- Protects a small driver board and its plugs from knocks and splashes, under the top plate of a handheld-size lab tool.
- Datum: needle axis (x 0, y 0; y forward), the plate's underside (z 0).
- Board: upright, x -11 to 20, z -30 to -1, front face at y 17.6. Its leads bow forward to y 32 and enter from behind.
- Plate: 3 mm thick over two 2.7 mm holes at x -3.7 and 12.9, y 25.7. Screws come down through them from above.
- A 1.8 mm lead drops through the plate at x 5.5, y 26.5, and stays connected while the cover goes on.
- Behind y 13 other parts are in the way; in front, stay behind y 40 and clear of two 5 mm pins, which hang 4 mm below the plate at x -9.5 and 30.5, y 38.
- Removed for repair; handled roughly. 600 a year.

The leads, not the board, set the depth. They reach y 32, so the front stands at y 34 outside and 32.8 inside. The cover is 36.2 mm wide and 33 mm high, which clears the board by 1.8 mm below and at its x -11 edge, and by 1 mm at its x 20 edge; the lid ends in front of it. A side bent 1° too far, which is usual in sheet work, comes 0.3 mm closer to the board. With the right side at x 21.5 that would take up the whole gap; at x 22.2 it leaves 0.7 mm. The back stays open for the leads.

It is one laser-cut pan of 1.21 mm 5052, a grade that bends without cracking. The sides are bent first, then lid and floor between them, with 1.3 mm of relief at the corners so the flanges fold freely.

The lid lies against the plate. Two M2.5 clinch nuts in it take the screws from above, because 1.2 mm of sheet is too thin to tap for screws that are undone again.

A 4 mm notch, open to the back, runs 8 mm into the lid. The cover slides on from the front, held 4.5 mm low to pass under the pin at x -9.5, and is then lifted against the plate. The notch passes round the lead without unplugging it.

CAD program (CadQuery, mm):

```python
"""Front cover. Own origin: on the needle axis, level with the cover's lower edge."""

import cadquery as cq

PLATE_UNDER = 95
WINDOW_X = 5.5
COVER_T = COVER_R = 1.21
COVER_LEFT, COVER_RIGHT, COVER_FRONT, COVER_BACK, COVER_FOOT = -14, 22.2, 34, 14, 62
COVER_LID, COVER_FLOOR, COVER_RELIEF = 13.5, 17, 1.3  # the two flanges
COVER_SCREWS, COVER_SCREW_Y, CLINCH_HOLE = (-3.7, 12.9), 25.7, 4.2  # M2.5 clinch nuts, 4.8 or more from every edge
COVER_NOTCH_W, COVER_NOTCH_D = 4, 8

t, r, height = COVER_T, COVER_R, PLATE_UNDER - COVER_FOOT
left, right, front = COVER_LEFT, COVER_RIGHT, COVER_FRONT
bend = r + t
flange_left, flange_right = left + bend + COVER_RELIEF, right - bend - COVER_RELIEF

walls = (
    cq.Workplane("XY")
    .moveTo(left, COVER_BACK)
    .lineTo(left, front - bend)
    .tangentArcPoint((bend, bend))
    .lineTo(right - bend, front)
    .tangentArcPoint((bend, -bend))
    .lineTo(right, COVER_BACK)
    .lineTo(right - t, COVER_BACK)
    .lineTo(right - t, front - bend)
    .tangentArcPoint((-r, r))
    .lineTo(left + bend, front - t)
    .tangentArcPoint((-r, -r))
    .lineTo(left + t, COVER_BACK)
    .close()
    .extrude(height)
)
for low in (0, height - bend):
    walls = walls.cut(
        cq.Workplane("XY", origin=(left + bend, front - t, low))
        .box(right - left - 2 * bend, t, bend, centered=False)
    )

flanges = (
    cq.Workplane("YZ", origin=(flange_left, 0, 0))
    .moveTo(front - COVER_FLOOR, 0)
    .lineTo(front - bend, 0)
    .tangentArcPoint((bend, bend))
    .lineTo(front, height - bend)
    .tangentArcPoint((-bend, bend))
    .lineTo(front - COVER_LID, height)
    .lineTo(front - COVER_LID, height - t)
    .lineTo(front - bend, height - t)
    .tangentArcPoint((r, -r))
    .lineTo(front - t, bend)
    .tangentArcPoint((-r, -r))
    .lineTo(front - COVER_FLOOR, t)
    .close()
    .extrude(flange_right - flange_left)
)

notch = (
    cq.Workplane("XY", origin=(WINDOW_X - COVER_NOTCH_W / 2, COVER_BACK, height - t))
    .box(COVER_NOTCH_W, front - COVER_LID + COVER_NOTCH_D - COVER_BACK, t, centered=False)
)
clinch_holes = (
    cq.Workplane("XY", origin=(0, 0, height))
    .pushPoints([(x, COVER_SCREW_Y) for x in COVER_SCREWS])
    .circle(CLINCH_HOLE / 2)
    .extrude(-t)
)

result = walls.union(flanges).cut(notch).cut(clinch_holes)
```
